- Encloses the frame and electronics of a spraying drone and carries the seal for a lift-off cover.
- Datum: top of the base plate, at the aircraft's centre.
- Base plate: 492 × 312 mm with bowed sides. M3 screws at (±55, ±148.4) and (±240.5, ±45). Other screw heads stand inside 42 mm circles at (±195, ±140).
- Four arm tubes of 40 mm leave at 45° to the axes, 32 mm up. The enclosure must lift off with the arms in place; foam 47.8 mm wide, in two 20 mm layers that meet 184 mm from the centre, fills the gaps.
- Cover: its skirt measures 469 × 289 mm inside, with its rim 60 mm up. It presses on a 6 mm wide seal 85 mm up.
- Four latches at x = ±92 on the sides, each with two M2.5 screws 21 and 31.5 mm up, pulling about 22 N.
- Rear lamp lead: 10 mm hole, 19 mm up.
- Sun, rain and farm chemicals. 200 a year.

This is a large, thin, lightly loaded cover, and 200 a year won't pay for an injection mould. I vacuum-form it from ASA, which stands up to sunlight, over a raised tool. The walls lean in by 3° so that it releases, and that also keeps them inside the cover's skirt.

Forming can't give one thickness throughout. The shell has about 1.8 times the area of its outline, so 1.5 mm sheet would thin to about 0.8 mm on average; I start with 3 mm, which leaves about 1.7 mm. The hot sheet is blown into a bubble before the tool rises, so that it stretches evenly. The top still touches the tool first and stays thicker than the walls, so I draw it 2 mm thick, and walls and flange 1.5 mm. That puts the tool's top at 83 mm; at 83.5 mm, which would suit an even 1.5 mm, the seal would sit 0.5 mm too high. By whatever the seal's seat on a first forming, once cold, misses 85 mm, the tool is skimmed or shimmed at its foot. That takes up both the top's true thickness and the sheet's shrinkage, which at about 0.5% is 0.4 mm over this height. At the foot a flange turns out over the plate for eight M3 screws, and is cut away around the screw heads at the corners. At the top the sheet turns inward. Outside the opening that leaves a flat about 8 mm wide for the 6 mm seal.

The arm openings are 46 mm arches, which squeeze the foam by 0.9 mm a side. They run down through the flange, so the shell drops over the arms from above. Opening, arches and flange are routed after forming. The latch and lamp holes are drilled in a jig, so their places don't depend on how the sheet shrinks.

CAD program (FreeCAD, mm):

```python
"""Body shell."""

import math

import FreeCAD as App
import Part
from FreeCAD import Vector

ARM_Z = 425
ARM_ANGLES = (45, 135, 225, 315)
CLEAR = {2.5: 2.9, 3: 3.4, 4: 4.5, 5: 5.5, 6: 6.6}  # clearance holes
CLAMP_BELOW = 32
FLOOR_Z = ARM_Z - CLAMP_BELOW  # top of the lower plate
BODY_L, BODY_W, SIDE_R, CORNER_R = 472, 292, 700, 32
SHELL_T, SHELL_TOP_Z, SHELL_DRAFT = 1.5, 478, 3
SHELL_TOP_T = 2  # the top touches the forming tool first, and stays thicker than the walls
SHELL_INSET, SHELL_FLANGE, SHELL_OPENING = 1.5, -10, 18
SHELL_SCREW_INSET, SHELL_SCREW_X, SHELL_SCREW_Y = -4.5, 55, 45
SEAL_SLOT = 46
SEAL_R, SEAL_T = 184, 20  # foam round each arm: two layers, each SEAL_T thick, meet at SEAL_R from the centre
LEDGE_R = 4
LATCH_X = 92
LATCH_Z = 431
LATCH_HOLES = (-6.5, -17)
LEG_X = 195
LEG_Y = 140
SOCKET_FLANGE_D = 42
LAMP_Z, LAMP_HOLE = 412, 10  # its lead's plug passes the hole


def tan(degrees):
    return math.tan(math.radians(degrees))


def side_y(x, inset=0.0):
    """Half the body's width at x."""
    return BODY_W / 2 - SIDE_R + math.sqrt((SIDE_R - inset) ** 2 - x**2)


def body_plan(inset, z=0.0):
    """An outline with square ends, bowed sides and round corners."""
    end, half_width, r = BODY_L / 2 - inset, BODY_W / 2 - inset, CORNER_R - inset
    # the corners keep their centres at every inset
    cx = BODY_L / 2 - CORNER_R
    cy = side_y(cx, CORNER_R)
    turn = math.acos(cx / (SIDE_R - CORNER_R))
    mx, my = cx + r * math.cos(turn / 2), cy + r * math.sin(turn / 2)
    tx, ty = cx + r * math.cos(turn), cy + r * math.sin(turn)

    def line(*points):
        return Part.LineSegment(*[Vector(x, y, z) for x, y in points]).toShape()

    def arc(*points):
        return Part.Arc(*[Vector(x, y, z) for x, y in points]).toShape()

    return Part.Wire([
        line((end, -cy), (end, cy)),
        arc((end, cy), (mx, my), (tx, ty)),
        arc((tx, ty), (0, half_width), (-tx, ty)),
        arc((-tx, ty), (-mx, my), (-end, cy)),
        line((-end, cy), (-end, -cy)),
        arc((-end, -cy), (-mx, -my), (-tx, -ty)),
        arc((-tx, -ty), (0, -half_width), (tx, -ty)),
        arc((tx, -ty), (mx, -my), (end, -cy)),
    ])


def level(shapes, z):
    """The edges or faces that lie at the height z."""
    return [s for s in shapes if abs(s.CenterOfMass.z - z) < 0.01]


def shell_inset(z):
    return SHELL_INSET + (z - FLOOR_Z) * tan(SHELL_DRAFT)


def shell_form(wall=0.0, below=0.0, roof=0.0):
    """The body shell as a solid above the lower plate; with wall and roof, the room inside them."""
    top = SHELL_TOP_Z - FLOOR_Z - roof
    form = Part.makeLoft([
        body_plan(shell_inset(FLOOR_Z - below) + wall, -below),
        body_plan(shell_inset(FLOOR_Z + top) + wall, top),
    ], True, True)
    return form.makeFillet(LEDGE_R - wall, level(form.Edges, top))


SHELL_SCREWS = [(x, side * side_y(x, SHELL_SCREW_INSET)) for x in (-SHELL_SCREW_X, SHELL_SCREW_X) for side in (-1, 1)] + [
    (end * (BODY_L / 2 - SHELL_SCREW_INSET), y) for end in (-1, 1) for y in (-SHELL_SCREW_Y, SHELL_SCREW_Y)]
LEG_TOPS = [(x, y) for y in (-LEG_Y, LEG_Y) for x in (-LEG_X, LEG_X)]


def wall_hole(diameter, at, out):
    """A drill through the wall at a place on its outside, square to the drafted wall."""
    axis = (out + Vector(0, 0, tan(SHELL_DRAFT))).normalize()
    return Part.makeCylinder(diameter / 2, 8, at - axis * 4, axis)


def latch_hole(x, side, along):
    """A latch's hole on the shell's side, at a distance up along the wall from the latches' height."""
    y = side_y(x, shell_inset(LATCH_Z))
    out = Vector(x, side * (y - BODY_W / 2 + SIDE_R), 0).normalize()
    up = (Vector(0, 0, 1) - out * tan(SHELL_DRAFT)).normalize()
    return wall_hole(CLEAR[2.5], Vector(x, side * y, LATCH_Z - FLOOR_Z) + up * along, out)


def arch(width, below, start, length):
    """A round-topped slot along x, its round centred at the height of the arms."""
    r = width / 2
    foot_1, foot_2 = Vector(start, -r, CLAMP_BELOW - below), Vector(start, r, CLAMP_BELOW - below)
    spring_1, spring_2 = Vector(start, -r, CLAMP_BELOW), Vector(start, r, CLAMP_BELOW)
    outline = Part.Wire([
        Part.LineSegment(foot_1, spring_1).toShape(),
        Part.Arc(spring_1, Vector(start, 0, CLAMP_BELOW + r), spring_2).toShape(),
        Part.LineSegment(spring_2, foot_2).toShape(),
        Part.LineSegment(foot_2, foot_1).toShape(),
    ])
    return Part.Face(outline).extrude(Vector(length, 0, 0))


flange = Part.Face(body_plan(SHELL_FLANGE)).extrude(Vector(0, 0, SHELL_T))
shell = shell_form().fuse(flange).removeSplitter()
flange_top = level(shell.Faces, SHELL_T)[0]
shell = shell.makeFillet(1, min(flange_top.Wires, key=lambda ring: ring.Length).Edges)
shell = shell.cut(shell_form(SHELL_T, 1, SHELL_TOP_T))
opening = Part.Face(body_plan(SHELL_OPENING, SHELL_TOP_Z - FLOOR_Z - 5)).extrude(Vector(0, 0, 10))
shell = shell.cut(opening)

# the flange is trimmed away over the legs' screws
for x, y in LEG_TOPS:
    shell = shell.cut(Part.makeCylinder(SOCKET_FLANGE_D / 2, SHELL_T, Vector(x, y, 0)))
for x, y in SHELL_SCREWS:
    shell = shell.cut(Part.makeCylinder(CLEAR[3] / 2, SHELL_T, Vector(x, y, 0)))

slot = arch(SEAL_SLOT, CLAMP_BELOW + 1, SEAL_R - 2 * SEAL_T, 4 * SEAL_T)
for angle in ARM_ANGLES:
    shell = shell.cut(slot.rotated(Vector(0, 0, 0), Vector(0, 0, 1), angle))

for side in (-1, 1):
    for x in (-LATCH_X, LATCH_X):
        for along in LATCH_HOLES:
            shell = shell.cut(latch_hole(x, side, along))

lamp = Vector(BODY_L / 2 - shell_inset(LAMP_Z), 0, LAMP_Z - FLOOR_Z)
shell = shell.cut(wall_hole(LAMP_HOLE, lamp, Vector(1, 0, 0)))

result = shell
Part.show(result)
```
